Lid for the battery hull of a small tracked tank; it also carries the camera tower. Datum: middle of its top face.

- Tub: 142 × 86 mm, corner radius 3, walls 2.4 mm, rim at z = -4. Columns at (±34, ±33) end at z = -10.5; M3 screws come up through them to hold the lid.
- The tower is held by six M3 screws from below, at (29.5, ±8) and (-34.8, ±8 and ±24). A knock on it brings 3 N m, tipping it rearward.
- A battery lies under x = -4 to 66, |y| < 28, with its top at z = -3.7. Screw heads must not touch it.
- Plugged leads pass an 11 × 12 mm way at (-12, 24).
- A 6 mm cable grommet sits in the rear wall at y = 24, top at z = -7.5, in a 5 mm slot open to the rim; the lid must shut it in.
- Twenty a year, no moulds.

The battery leaves 3.7 mm below the top face, so the lid is a 2.4 mm panel with a deeper edge. All six tower screws are countersunk flush in its underside.

The edge is 4 mm deep and sits on the tub's rim. A lip goes 1.5 mm further down inside the walls, with 0.25 mm play, and locates the lid. Four 8 mm bosses reach down to the columns and hold inserts, so the screws clamp boss on column and not the thin rim.

At the rear a tongue 4.5 mm wide drops into the grommet's slot and closes it. The lead way is cut to full size. How the panel takes 3 N m is to be tested.

A fan of ribs is sunk 1.3 mm into each long edge; the underside is thickened by the same amount there, so the panel stays 2.4 mm. Powder-printed PA12 makes bosses, tongue and fan in one piece, without a mould.

CAD program (CadQuery, mm):

```python
"""Deck. The lid, with a fan of ribs sunk into each edge; z = 0 is its top face."""

import cadquery as cq

M3_CLEAR = 3.4
M3_SINK = 6.72
WIRE_HOLE_AT = (-12, 24)
WIRE_HOLE = (11, 12)
HULL_L, HULL_W, HULL_H, HULL_R, HULL_EDGE, WALL = 142, 86, 25, 3, 1.5, 2.4
DECK_H, DECK_LIP, PRINT_PLAY = 4, 1.5, 0.25
FAN_X, FAN_FOCUS_Y, FAN_STEP, FAN_RIB, FAN_DEPTH = -5, -16, 9.4, 2, 1.3
FAN_POCKETS, FAN_IN_Y, FAN_RISE, FAN_DRAFT = 8, 31, 2.6, 35
FAN_HALF = FAN_POCKETS / 2 * FAN_STEP
LID_SCREW_X = 34
LID_SCREW_Y = 33
LID_BOSS_Z = 14.5
INSERT_D = 4
INSERT_HOLE = 6.5
GROMMET_Y, GROMMET_Z, GROMMET_D, GROMMET_SLOT = 24, 14.5, 6, 5  # the seat is open to the rim, so that the lead goes in with its plugs on
NOSE_SCREW, MAST_SCREWS = (29.5, 8), [(-34.8, y) for y in (24, 8, -8, -24)]


def block(xs, ys, zs):
    """A box between two x, two y and two z."""
    size = [abs(b - a) for a, b in (xs, ys, zs)]
    return cq.Workplane("XY").box(*size).translate((sum(xs) / 2, sum(ys) / 2, sum(zs) / 2))


def posts(d, points, z0, z1):
    """Upright cylinders, or holes, at several points."""
    return cq.Workplane("XY", origin=(0, 0, z0)).pushPoints(points).circle(d / 2).extrude(z1 - z0)


def corners(x, y):
    return [(i * x, j * y) for i in (1, -1) for j in (1, -1)]


def pair(x, y):
    return [(x, y), (x, -y)]


def hull_plate(inset, z, depth):
    """The hull's outline, set in by inset, and carried down from z."""
    return (
        cq.Workplane("XY", origin=(0, 0, z))
        .rect(HULL_L - 2 * inset, HULL_W - 2 * inset)
        .extrude(-depth)
        .edges("|Z")
        .fillet(max(HULL_R - inset, 0.5))
    )


def wire_hole():
    return (
        cq.Workplane("XY", origin=(*WIRE_HOLE_AT, 0))
        .rect(*WIRE_HOLE)
        .extrude(-WALL)
        .edges("|Z")
        .fillet(2)
    )


LID_SCREWS = corners(LID_SCREW_X, LID_SCREW_Y)
DECK_SCREWS = pair(*NOSE_SCREW) + MAST_SCREWS


def fan_pocket(k):
    """The sunk panel between rib k and the next; the ribs radiate from one point."""
    def ray(x, y):
        return FAN_X + x * (y - FAN_FOCUS_Y) / (HULL_W / 2 - FAN_FOCUS_Y), y

    def inner(x):
        return ray(x, FAN_IN_Y + FAN_RISE * (x / FAN_HALF) ** 2)

    a, b = k * FAN_STEP + FAN_RIB / 2, (k + 1) * FAN_STEP - FAN_RIB / 2
    return [inner(a), inner(b), ray(b, HULL_W / 2 + 2), ray(a, HULL_W / 2 + 2)]


edge, rear, tongue = HULL_W / 2, -HULL_L / 2, GROMMET_SLOT / 2 - PRINT_PLAY
deck = (
    hull_plate(0, 0, DECK_H)
    .faces(">Z")
    .edges()
    .fillet(HULL_EDGE)
    .union(hull_plate(WALL + PRINT_PLAY, -DECK_H, DECK_LIP))
    .cut(hull_plate(2 * WALL, -WALL, DECK_H))
    .union(block((rear, rear + WALL), (GROMMET_Y - tongue, GROMMET_Y + tongue), (GROMMET_Z + GROMMET_D / 2 - HULL_H, -DECK_H)))  # shuts the grommet in
)
for side in (1, -1):
    deck = deck.union(block((FAN_X - FAN_HALF, FAN_X + FAN_HALF), (side * (FAN_IN_Y - 1), side * (edge - 2 * WALL)), (-WALL - FAN_DEPTH, -WALL)))
deck = deck.union(posts(2 * INSERT_D, LID_SCREWS, LID_BOSS_Z - HULL_H, -WALL))
deck = deck.cut(posts(INSERT_D, LID_SCREWS, LID_BOSS_Z - HULL_H, LID_BOSS_Z - HULL_H + INSERT_HOLE))
for side in (1, -1):
    for k in range(-FAN_POCKETS // 2, FAN_POCKETS // 2):
        pocket = cq.Workplane("XY").polyline([(x, side * y) for x, y in fan_pocket(k)]).close()
        deck = deck.cut(pocket.extrude(-FAN_DEPTH, taper=FAN_DRAFT))
deck = deck.cut(wire_hole())

underside = cq.Workplane(cq.Plane(origin=(0, 0, -WALL), xDir=(1, 0, 0), normal=(0, 0, -1)))
deck = (
    deck.copyWorkplane(underside)
    .pushPoints([(x, -y) for x, y in DECK_SCREWS])
    .cskHole(M3_CLEAR, M3_SINK, 90, WALL)
)

result = deck
```
